This plate closes one end of a lift cart's deck and carries an emergency stop button. Datum: the deck's middle line and the underside of its 20 mm top plate.

- It stands under the top plate, between two side skirts whose inside faces are 2,211 apart and which are 180 deep.
- Two beams, 80 wide and 180 deep, butt against its inside at 960 either side of the middle.
- The stop button's box is 80 square, with its centre 800 from the middle and 50 below the top plate. It has a 20 mm cable gland at the back and two M6 screws, 49 either side of the gland. There is no reach for nuts behind.
- Forklifts and slings knock against it.
- The top plate must stay flat when this is welded on.

12 a year.

A 2.2 m edge welded all along would pull the top plate out of flat, so the joint is stitched. The upper edge touches the plate only at ten lands, eight of 85 and one of 90.5 at each end, and is cut back by 6 over the nine gaps of 150 between them. The cut-backs show the welder where to stop, and leave a gap that paint can enter instead of a tight crevice.

The plate is S355, 12 thick, 2,211 x 180. That stands knocks between the beams and gives the M6 screws two diameters of thread, so the button's box is fitted from outside without nuts. A 22 hole passes the 20 gland. The nearest screw is 71 from the beam behind.

Laser cutting makes outline, cut-backs and the 22 hole in one operation, and marks the two screws' places. Their 5 mm core holes are less than half as wide as the plate is thick, too narrow for a clean laser cut, so they are drilled and then tapped M6.

The part in build123d (millimetres):

```python
"""Button end skirt."""

from build123d import *

NEAR, FAR = SIDES = (-1, 1)
DECK_W = 2235
DECK_T = 20
DECK_EDGE = 200
SKIRT_T = 12
STITCH_L = 85
STITCH_DEEP = 6
END_GAPS = [150] * 9
SKIRT_H = DECK_EDGE - DECK_T
STATION_SCREW = 49
STATION_GLAND = 20
STATION_DOWN = 50
STATION_Y = -800


def skirt(length, first, gaps):
    """Its top edge is relieved between the stitch welds, from x = first on."""
    with BuildPart() as plate:
        with BuildSketch():
            Rectangle(length, SKIRT_H, align=(Align.CENTER, Align.MAX))
            for k, gap in enumerate(gaps):
                with Locations((first + sum(gaps[:k]) + k * STITCH_L, 0)):
                    Rectangle(gap, STITCH_DEEP, align=(Align.MIN, Align.MAX), mode=Mode.SUBTRACT)
        extrude(amount=SKIRT_T)
    return plate.part


def make_end_skirt():
    return skirt(DECK_W - 2 * SKIRT_T, -(sum(END_GAPS) + (len(END_GAPS) - 1) * STITCH_L) / 2, END_GAPS)


def station_holes(x):
    return [(x + i * STATION_SCREW, -STATION_DOWN) for i in SIDES]


blank = make_end_skirt()
x = STATION_Y

with BuildPart() as plate:
    add(blank)
    with Locations((x, -STATION_DOWN)):
        Hole(STATION_GLAND / 2 + 1)
    with Locations(station_holes(x)):
        Hole(6 / 2)

result = plate.part
```
